- One of the coils that drive a drone motor, wound on its own tooth. Axes: x outward from the shaft, y across the tooth, z along the shaft toward the propeller.
- Insulated tooth: 3.25 mm wide, 13 mm high, free for wire from x = 24.3 to 30.8 mm, where a shoe 6.7 mm wide begins.
- Wound neighbours stand 15 degrees away on both sides.
- 21 turns, at most 65 milliohms at 20 °C.
- The wire starts on the −y side and first runs toward +z. Both ends leave toward −z, near the slot's root, to join other coils.
- Current: 5.8 A rms for whole flights, 14.4 A for four seconds.
- Cooled by air through the slots; vibration.
- 18,000 a year of this hand.

The tooth's free length and the resistance limit settle the wire between them. Enamelled copper of 0.55 mm is 0.59 mm over its enamel, so eleven turns fill the 6.5 mm available. Ten more lie back over them. Two layers bring both ends home to the root, where the links start, with no wire crossing the coil.

About 0.78 m of wire gives 0.0172 x 0.78/0.238 = 56 milliohms. In steady flight the wire carries 24 A/mm², which only moving air can hold; about 0.9 mm stays open between neighbouring coils at the slot's root.

The first layer steps to its next row behind the tooth, and the second does so in the slot. The inner bends have a 0.85 mm radius. The coil is wound in place on the tooth, because the shoe would not let a finished one pass, and resin then sets it against vibration.

The part in FreeCAD (millimetres):

```python
"""Coil."""

import FreeCAD as App
import Part
from FreeCAD import Vector
from math import acos, cos, tan

STACK_H = 12  # the tooth's steel, without its end insulators
STACK_Z = 8
TOOTH_W = 3
PLATE_T = 0.5
LINER_T = 0.125
CLAD_TOOTH_W = TOOTH_W + 2 * LINER_T
WIRE_D, ENAMEL_T = 0.55, 0.02
WIRE_PITCH = WIRE_D + 2 * ENAMEL_T
LAYER_TURNS = 11
FIRST_TURN_R = 24.6
WIRE_BEND = 0.85
COIL_Z = STACK_Z + STACK_H / 2
COIL_HALF_W = (CLAD_TOOTH_W + WIRE_D) / 2
COIL_HALF_H = STACK_H / 2 + PLATE_T + WIRE_BEND
COIL_END_Z = COIL_Z - COIL_HALF_H - WIRE_PITCH - WIRE_D / 2


def coil_corners():
    """The wire's way round a tooth on +x, from start tail to finish tail: (corner, bend radius)."""
    w, h, r = COIL_HALF_W, COIL_HALF_H, WIRE_BEND
    w2, h2, r2 = w + WIRE_PITCH, h + WIRE_PITCH, r + WIRE_PITCH
    end = COIL_END_Z - COIL_Z
    rows = [FIRST_TURN_R + k * WIRE_PITCH for k in range(LAYER_TURNS)]
    # The first layer steps on behind the tooth, the second in the slot
    way = [((rows[0], -w, end), 0)]
    for x, after in zip(rows, rows[1:]):
        way += [((x, -w, h), r), ((x, w, h), r), ((x, w, -h), r), ((after, -w, -h), r)]
    way += [((rows[-1], -w, h), r), ((rows[-1], w, h), r), ((rows[-1], w, -h2), r), ((rows[-1], -w2, -h2), r2)]
    for x in rows[-2:0:-1]:
        way += [((x, -w2, h2), r2), ((x, w2, h2), r2), ((x, w2, -h2), r2), ((x, -w2, -h2), r2)]
    way += [((rows[0], -w2, h2), r2), ((rows[0], w2, h2), r2), ((rows[0], w2, end), 0)]
    return [(Vector(*p), radius) for p, radius in way]


def rounded_way(corners):
    """Straights and bends through (corner, radius): each as its two ends, a bend with its middle between."""
    parts, here = [], corners[0][0]
    for (before, _), (corner, radius), (after, _) in zip(corners, corners[1:], corners[2:]):
        come, go = (corner - before).normalize(), (after - corner).normalize()
        half = acos(come.dot(go)) / 2
        start, end = corner - come * (radius * tan(half)), corner + go * (radius * tan(half))
        middle = corner + (go - come).normalize() * (radius * (1 / cos(half) - 1))
        parts += [(here, start), (start, middle, end)]
        here = end
    return parts + [(here, corners[-1][0])]


way = rounded_way(coil_corners())
wire = Part.Wire([
    (Part.LineSegment(*points) if len(points) == 2 else Part.Arc(*points)).toShape()
    for points in way
])
profile = Part.Wire([Part.Circle(way[0][0], Vector(0, 0, 1), WIRE_D / 2).toShape()])
coil = wire.makePipeShell([profile], True, False)

result = coil
Part.show(result)
```
